- The brace props a folded upright at a fixed angle, in the strip anchor of a jumping microrobot. This part is one of the two skins on its film; together they are 0.098 mm thick.
- Datum: the start of the flat brace, just past its fold from a cross bar.
- The upright crosses the brace at 41°. Its near face is met at 0.857 mm and its far face at 1.119 mm.
- The upright is 1.0 wide and has a slot 0.43 wide on its centre line.
- Two spring beams, 1.3 apart, stand beside the brace before it is folded.
- Proof load: up to 0.4 N of compression along the brace.
- It is pushed into place by hand under a microscope, then epoxied.
- Needed: 20 skins a year.

The brace must stop the upright at one angle without a gauge, so it gets shoulders and a tab.

The shoulders sit at 0.857 mm, where they meet the upright's near face. The body is 0.8 mm wide and the tab 0.4 mm, which leaves a 0.2 mm shoulder each side. They are cut square, so at 41° only one skin's edge touches the upright, and the epoxy must carry most of the 0.4 N.

The tab has 0.015 mm of play each side in the slot. It runs to 1.18 mm, just past the upright's far face, and its end is chamfered by 0.06 mm to find the slot.

At 0.8 mm wide, the brace clears the beams by 0.25 mm each side. It is laser cut from 0.025 mm phenolic laminate with a 0.0125 mm adhesive layer, in one panel with its neighbours.

CAD program (FreeCAD, mm):

```python
"""Brace plate."""

import math
import FreeCAD as App
import Part
from FreeCAD import Vector

GLASS = 0.025
ADHESIVE = 0.0125  # acrylic sheet, tacked to the glass and cut with it, so that the fold gaps stay free of glue
FILM = 0.023
FOLD_R = 0.1  # middle of the film at a locked fold
BEAM_ROOT = 2.6
BEAM_LENGTH = 3.4
BEAM_BEND = 14  # under the pull of the cold actuator; the beams are made flat
CROSS_BAR = 0.5
POST_FOLD = 71
BRACE_WIDTH = 0.8
BRACE_FOLD = 150
TAB_WIDTH = 0.4
TAB_LEAD = 0.06  # chamfered, beyond the post
PLATE = GLASS + ADHESIVE
PLATE_Z = FILM / 2
SKIN = PLATE_Z + PLATE
BEAM_R = BEAM_LENGTH / math.radians(BEAM_BEND)


def past(edge, angle, radius=FOLD_R):
    """Where the laminate goes on after a fold about the X of `edge`; a positive angle folds up."""
    rise = math.copysign(radius, angle)
    fold = App.Placement(Vector(0, 0, rise), App.Rotation(Vector(1, 0, 0), angle))
    return edge * fold * App.Placement(Vector(0, 0, -rise), App.Rotation())


BEAM_EDGE = App.Placement(Vector(0, BEAM_ROOT, 0), App.Rotation())
BAR_AT = past(BEAM_EDGE, -BEAM_BEND, BEAM_R)
BRACE_EDGE = BAR_AT * App.Placement(Vector(0, 0, 0), App.Rotation(Vector(0, 0, 1), 180))
BRACE_AT = past(BRACE_EDGE, -BRACE_FOLD)
POST_EDGE = BAR_AT * App.Placement(Vector(0, CROSS_BAR, 0), App.Rotation())
POST_AT = past(POST_EDGE, -POST_FOLD)


def crossing(z):
    """How far along the brace the faces of brace and post at height `z` meet."""
    brace = POST_AT.inverse() * BRACE_AT
    origin = brace.multVec(Vector(0, 0, z))
    y_dir = brace.Rotation.multVec(Vector(0, 1, 0))
    return (z - origin.z) / y_dir.z


BRACE_LENGTH = crossing(-SKIN)
TAB_END = crossing(SKIN)


def brace_outline():
    x = BRACE_WIDTH / 2
    tab_x = TAB_WIDTH / 2
    tip = TAB_END + TAB_LEAD
    points = [
        Vector(-x, 0, 0),
        Vector(x, 0, 0),
        Vector(x, BRACE_LENGTH, 0),
        Vector(tab_x, BRACE_LENGTH, 0),
        Vector(tab_x, tip - TAB_LEAD, 0),
        Vector(tab_x - TAB_LEAD, tip, 0),
        Vector(-tab_x + TAB_LEAD, tip, 0),
        Vector(-tab_x, tip - TAB_LEAD, 0),
        Vector(-tab_x, BRACE_LENGTH, 0),
        Vector(-x, BRACE_LENGTH, 0),
    ]
    return Part.Face(Part.makePolygon(points + points[:1]))


plate = brace_outline().extrude(Vector(0, 0, PLATE))

result = plate
Part.show(result)
```
